This piece closes the underside of a compass's oil capsule and joins it to the housing. Heights are from the housing's inner floor, on which it stands round a seat ring of 13.9 mm radius, 1.1 high; a key at north, 3.0 wide and 0.9 high, reaches out to radius 14.8. A bezel's ledge, from radius 15.4 outward, pushes up with 6 N against a rim at 2.3, inside a bore of 16.4 radius. The dial, 15.0 in radius and 1.0 thick, lies with its underside at 3.7 and has a notch 4.0 wide and 0.8 deep at west. An acrylic cap joins at 5.5, over radii 15.0 to 16.2, with a tongue down to 4.8. The 3.3 ml of oil enters from below, through a port that is then closed by a plug with a 1.9 shank 1.4 long and a 3.6 head, and changes by 84 mm³ either way from -20 to +50 °C; cap and floor must yield to it. The yearly number is 100,000.

The middle has to flex while the rim stays still for the dial and the seam. It is moulded in the cap's acrylic, impact-modified, so that the two weld.

- The middle is a diaphragm 1.0 thick and 14.0 in radius. It lies 0.4 below the dial and moves an estimated 0.18.
- A foot 1.1 thick is glued round the seat. Its keyway is 1.4 high over a 0.9 key, and the gap lets the air below breathe.
- The dial rests on a 0.8 wide ledge, with a key 3.8 wide in its notch.
- A ridge 0.5 wide and 0.35 high on the rim melts to close the seam.
- The 2.0 filling hole is in a pad 0.6 deep that runs out to the foot, which stiffens it.

The gate sits on a flat at west, backed by the dial's key. Above the key the rim is only 0.8 thick, which is its weak spot.

CAD program (CadQuery, mm):

```python
"""Capsule floor. A diaphragm in a stiff rim. The rim stands on a foot, and has a pocket for the dial.

Here z = 0 is the diaphragm's underside, 2.3 above the housing's inner floor, and north is +Y.
CAPSULE_Z, DIAL_Z and SEAM_Z are counted from the housing's back, which lies FLOOR_T below that floor.
"""

from math import radians, tan
import cadquery as cq

DRAFT = 1
ROOT_R = 0.3  # in the inside corners of mouldings
PLAY = 0.2  # between mouldings that turn in each other
FIT = 0.1  # a side, between pieces that locate each other
FEED_FLAT = 0.3  # a flat on a round moulding, which keeps the scar of its feed clear of what surrounds it
FLOOR_T = 1.5
KEY_W, KEY_H, VENT_H = 3, 0.9, 0.5  # the housing's key, which sets the capsule's north; the gap over it airs the diaphragm
CAP_R = 16.2
CAPSULE_Z, FOOT_R, FOOT_T = 3.8, 15.1, 1.1  # its underside, and the ring that it stands on
DIAPHRAGM_T, DIAPHRAGM_ROOM = 1, 0.4  # the floor flexes an estimated 0.18 either way to follow the oil from -20 to 50 C
TONGUE_H = 0.7
RIDGE_W, RIDGE_H, WELD_R = 0.5, 0.35, 15.5  # energy directors, drawn as moulded
FILL_D, FILL_X, PORT_D, PORT_H = 2, 10.5, 4.2, 0.6  # the filling port is tied to the stiff rim
DIAL_R = 15
DIAL_T, DIAL_PLAY, REST_W = 1, 0.1, 0.8  # its edge rests in a pocket of the capsule floor
NOTCH_W, NOTCH_R, NOTCH_ANGLE = 4, 14.2, 180  # keys the dial to the capsule floor, where the key also backs the rim's flat
DIAL_Z = CAPSULE_Z + DIAPHRAGM_T + DIAPHRAGM_ROOM
SEAM_Z = DIAL_Z + DIAL_T + DIAL_PLAY + TONGUE_H


def lean(height, angle=DRAFT):
    """How far a drafted wall leans over its height."""
    return height * tan(radians(angle))


def ridge(r, z):
    """Section of an energy director standing on z."""
    return [(r + RIDGE_W / 2, z), (r, z + RIDGE_H), (r - RIDGE_W / 2, z)]


def feed_flat(r, side=-1):
    """The plane of the flat on a rim of radius r, to the west (-1) or the east (1)."""
    return cq.Plane(origin=(side * (r - FEED_FLAT), 0, 0), xDir=(0, 1, 0), normal=(-side, 0, -lean(1, DRAFT / 2)))


foot, ledge, high = FLOOR_T - CAPSULE_Z, DIAL_Z - CAPSULE_Z, SEAM_Z - CAPSULE_Z
span, pocket = FOOT_R - FOOT_T, DIAL_R + FIT
section = [
    (0, 0), (span, 0), (span + lean(-foot, DRAFT / 2), foot + ROOT_R), (span + ROOT_R, foot), (FOOT_R - lean(-foot), foot), (FOOT_R, 0),
    (CAP_R, 0), (CAP_R - lean(high, DRAFT / 2), high), *ridge(WELD_R, high), (pocket + lean(high - ledge, DRAFT / 2), high), (pocket, ledge),
    (pocket - REST_W, ledge), (span, DIAPHRAGM_T), (0, DIAPHRAGM_T),
]
floor = (
    cq.Workplane("XZ")
    .polyline(section)
    .close()
    .revolve(360, (0, 0, 0), (0, 1, 0))
    .edges("%CIRCLE")
    .filter(lambda e: abs(e.radius() - span) < 0.001)
    .fillet(2 * ROOT_R)
)
floor = floor.cut(cq.Workplane(feed_flat(CAP_R)).rect(3 * CAP_R, 3 * CAP_R).extrude(-CAP_R))

# filling port
port = (
    cq.Workplane("XY")
    .center(FILL_X + PORT_D / 2, 0)
    .slot2D(2 * PORT_D, PORT_D)
    .extrude(-PORT_H)
    .intersect(cq.Workplane("XY").circle(FOOT_R - FOOT_T / 2).extrude(-PORT_H))
)
fill_hole = cq.Workplane("XY").center(FILL_X, 0).circle(FILL_D / 2).extrude(FLOOR_T, both=True)
floor = floor.union(port).cut(fill_hole)

# keyway in the foot
flare = 2 * lean(KEY_H + VENT_H, 2 * DRAFT)
keyway = (
    cq.Workplane("XY", origin=(0, span, foot))
    .rect(KEY_W + 2 * FIT + flare, 3 * FOOT_T + flare)
    .extrude(KEY_H + VENT_H, taper=2 * DRAFT)
)
floor = floor.cut(keyway)

# key for the dial
key = (
    cq.Workplane("XY", origin=(0, 0, ledge))
    .polarArray(pocket, NOTCH_ANGLE, 360, 1)
    .rect(2 * (pocket - NOTCH_R - PLAY), NOTCH_W - 2 * FIT)
    .extrude(DIAL_T - PLAY, taper=DRAFT)
)
floor = floor.union(key)

result = floor
```
